Between the roller chamber and the dirt bin of a robot vacuum cleaner, dusty air must cross a gap of 15.5 mm at up to 1.2 kPa below the outside pressure. Measured from the centre of the bin's port, which is 64 by 12 mm, the chamber's wall ahead is 2 mm thick with an opening of 66.8 by 14.8 mm, and the bin drops in from above, against a 3 mm foam gasket that should be squeezed by about 30%. The bin stands in a well whose wall has a notch here, open at the top, 36.65 mm to each side at its foot and widening upward by 0.7 degrees a side, from 11.5 mm below to 31 mm above, which has to be closed as well. The chamber is lowered into place from above, with the duct already on it; 50,000 a year.

The duct has two jobs, so it is a short tube on a plate. The plate, 1.7 mm thick, fills the notch and gives the gasket a flat seat. It stands 2.1 mm from the bin, which squeezes 3 mm of foam by 30%. Its sides lean outward toward the top, like the notch, with 0.15 mm to spare on each side, so it settles in from above without jamming.

The passage keeps the port's 64 by 12 mm from end to end, apart from the draft, so dirt finds no ledge. At the chamber a spigot with a 1.35 mm wall enters the opening with 0.05 mm to spare all round and ends flush with the inside of the wall. The tube's shoulder behind it sets the depth. Glue holds and seals the spigot there, before chamber and duct are lowered in together.

The pressure is low: on the whole plate it makes under 4 N. ABS is strong enough, and a plain two-plate mould, parted at the plate, forms everything without a slide.

The part in FreeCAD (millimetres):

```python
"""Suction duct. x points from the bin to the roller chamber, z up; the centre of the bin's port lies at (43.5, 0, 31.5)."""

import math
import FreeCAD as App
import Part
from FreeCAD import Vector

WALL = 2
THIN = 1.7
CHASSIS_WALL = 3
DRAFT = 0.7
COVE = 0.9
BELLY = 15
FLOOR = BELLY + CHASSIS_WALL
TRAY = (59, 105, -91.5, 71.5)
WELL_TOP = 62.7
INLET = (-32, 32, 25.5, 37.5)
FLANGE_X = (-41.6, 45.6)


def tan(degrees):
    return math.tan(math.radians(degrees))


def rect(x, y0, y1, z0, z1, r, grow=0):
    """A rounded rectangle across x; grow moves its sides outwards."""
    y0, y1, z0, z1 = y0 - grow, y1 + grow, z0 - grow, z1 + grow
    corners = [(y1 - r, z0 + r, -90), (y1 - r, z1 - r, 0), (y0 + r, z1 - r, 90), (y0 + r, z0 + r, 180)]
    arcs = []
    for y, z, start in corners:
        angles = [math.radians(start + turn) for turn in (0, 45, 90)]
        arcs.append([Vector(x, y + r * math.cos(a), z + r * math.sin(a)) for a in angles])
    edges = []
    for arc, following in zip(arcs, arcs[1:] + arcs[:1]):
        edges.append(Part.Arc(*arc).toShape())
        edges.append(Part.LineSegment(arc[2], following[0]).toShape())
    return Part.Wire(edges)


def prism(port, r, grow, start, end):
    """A rounded rectangle extruded from start to end along x, narrowing by the draft."""
    inset = abs(end - start) * tan(DRAFT)
    return Part.makeLoft([rect(start, *port, r, grow), rect(end, *port, r - inset, grow - inset)], True, True)


def port_flange(port, x):
    """The plate that closes a notch of the bin well."""
    y0, y1, low = port[0] - 4.5, port[1] + 4.5, max(port[2] - 5.5, FLOOR)
    top = WELL_TOP
    lean = (top - low) * tan(DRAFT)
    points = [Vector(x, y0, low), Vector(x, y1, low), Vector(x, y1 + lean, top), Vector(x, y0 - lean, top)]
    return Part.Face(Part.makePolygon(points + points[:1])).extrude(Vector(THIN, 0, 0))


def round_roots(part, port, level, r=COVE):
    """Rounds the root of the duct on the flange's face at this level."""
    y0, y1, z0, z1 = port
    roots = [
        e for e in part.Edges
        if all(abs(v.X - level) < 0.01 for v in e.Vertexes)
        and y0 - 3 < e.CenterOfMass.y < y1 + 3
        and z0 - 3 < e.CenterOfMass.z < z1 + 3
    ]
    return part.makeFillet(r, roots)


def make_suction_duct():
    x, end = FLANGE_X[1], TRAY[0] + WALL
    p = port_flange(INLET, x)
    p = p.fuse(prism(INLET, 4.5, 2.4, x + THIN, TRAY[0])).removeSplitter()
    p = round_roots(p, INLET, x + THIN)
    p = p.fuse(prism(INLET, 3.5, 1.35, TRAY[0], end)).removeSplitter()  # spigot
    return p.cut(prism(INLET, 2, 0, end, x))


result = make_suction_duct()
Part.show(result)
```
